- Function: carries the latch that keeps a circuit breaker closed, and swings with it by about 17°.
- Measured from the middle of the mechanism:
  - two latch plates, 4 mm thick, centred at ±8.3 mm, holes 12 mm; they must stay square and turn as one;
  - two frame plates, inner faces at ±42 mm, 4 mm thick, holes 10.1 mm.
- The latch presses on the axle with 1.9 kN, shared by its two plates.
- The left frame plate goes on last, over several axles at once. Neighbouring axles end at 45.9 and 49.5 mm.
- Greased for life, indoors.
- 4,000 a year.

Two thin plates stay square only if each has a shoulder to be pressed against. So the axle has a collar in its middle, 15 mm in diameter and 12.6 mm long, with a seat of 12.03 mm on each side for the plates' 12 mm holes. Beyond the seats it drops to 11.5 mm, and the plates slide on freely until the last few millimetres.

The ends are 10 mm and turn in the frame. Their shoulders stand at ±41.9 mm, which leaves 0.1 mm of play on each side.

The highest stress lies just outside a seat: 950 N × 33.2 mm / 149 mm³ = 212 MPa. 42CrMo4 carries that without hardening; I turn it and grind it.

Each end reaches 48 mm. That lies between the neighbours' 45.9 and 49.5, so the left plate finds one axle after another. Leads of 1 mm help it on.

The part in build123d (millimetres):

```python
"""Latch axle. A latch plate is pressed against each side of its collar."""

from build123d import *

TIGHT = 0.03  # interference of a pressed pin
PLAY = 0.1  # play of a running pin
FRAME_Y, FRAME_T = 42, 4
FRAME_OUT = FRAME_Y + FRAME_T
LINK_T = 4
INNER_Y = 8.3


def outline(*corners, r=0):
    """A polygon through (u, v) or (u, v, radius) corners; r rounds those that name no radius."""
    face = Face(Wire.make_polygon([c[:2] for c in corners]))
    for c in corners:
        if radius := (c[2] if len(c) > 2 else r):
            face = face.fillet_2d(radius, [face.vertices().sort_by_distance((*c[:2], 0))[0]])
    return face


def steps(start, *sections, bore=0.0, lead=0.3):
    """A turned body along z from start, through (diameter, end) sections, with a lead-in at both ends."""
    points, z = [], start
    for d, end in sections:
        points += [(d / 2, z), (d / 2, end)]
        z = end
    if lead:
        (r0, _), (r1, _) = points[0], points[-1]
        points = [(r0 - lead, start), (r0, start + lead), *points[1:-1], (r1, z - lead), (r1 - lead, z)]
    revolve(Plane.XZ * outline((bore / 2, start), *points, (bore / 2, z)), Axis.Z)


AXLE_END_D, AXLE_LEAD = 10, 1  # the axles' ends differ in length, so that the left plate takes them up one after another


def axle(reach, *sections, shoulder=FRAME_Y - PLAY):
    """An axle whose shoulders lie between the frame plates; the last section runs up to the left shoulder."""
    *first, last = sections
    steps(-reach, (AXLE_END_D, -shoulder), *first, (last, shoulder), (AXLE_END_D, reach), lead=AXLE_LEAD)


collar, seat = INNER_Y - LINK_T / 2, INNER_Y + LINK_T / 2 + 0.5
with BuildPart() as body:
    axle(FRAME_OUT + 2, (11.5, -seat), (12 + TIGHT, -collar), (15, collar), (12 + TIGHT, seat), 11.5)

result = body.part
```
